A ring magnet on a pallet stopper's piston has to be kept in place, and the same piece carries the rubber pad that ends the upward stroke. The datum is the piston's shoulder, level with the magnet's top face; the magnet is 49 mm outside and 40 mm inside. A 25.96 mm pilot with a 1 mm root radius rises from the shoulder. Around it stands the rod's foot, 31.96 mm outside and 26 mm inside, with a 0.3 mm chamfer on both edges, 2 mm above the datum, pressing down with about 20 kN. The pad is 48 mm across and 2 mm thick, and must meet the fixed stop 8 mm above the datum with up to 550 N. All this moves in a 50 mm bore, 400 units a year, and switches outside must sense the magnet.

The rod's foot can do the clamping, so this ring needs no screws. A 2 mm lip fills the gap between shoulder and rod. The 20 kN spreads over about 217 mm² under the rod's foot, some 92 MPa, which 6061-T6 stands. Being aluminium, it doesn't draw the magnet's field away from the switches.

It is turned from bar and faced to 6 mm, which puts the 2 mm pad exactly at the stop. The outside is 49.5 mm: it covers the magnet and stays 0.25 mm clear of the bore all round.

The lip's bore is 26.2 mm, loose on the pilot, with a 1 mm chamfer below. Without that chamfer the ring would ride on the pilot's root radius and not sit flat. Above the lip, a 32 mm recess takes the rod's foot and centres the ring on it.

CAD program (CadQuery, mm):

```python
"""Magnet holder."""

import cadquery as cq

EDGE = 0.3
PISTON_D = 49.5
ROOT_R = 1
KEEPER_H = 6
KEEPER_LIP = 2
KEEPER_BORE = 26.2
ROD_D = 32

result = (
    cq.Workplane("XY")
    .circle(PISTON_D / 2)
    .circle(KEEPER_BORE / 2)
    .extrude(KEEPER_H)
    .cut(
        cq.Workplane("XY", origin=(0, 0, KEEPER_LIP))
        .circle(ROD_D / 2)
        .extrude(KEEPER_H - KEEPER_LIP)
    )
    .faces(">Z")
    .edges("%CIRCLE")
    .chamfer(EDGE)
    .faces("<Z")
    .edges(cq.selectors.RadiusNthSelector(0))
    .chamfer(ROOT_R)  # clears the root of the piston's pilot
)
```
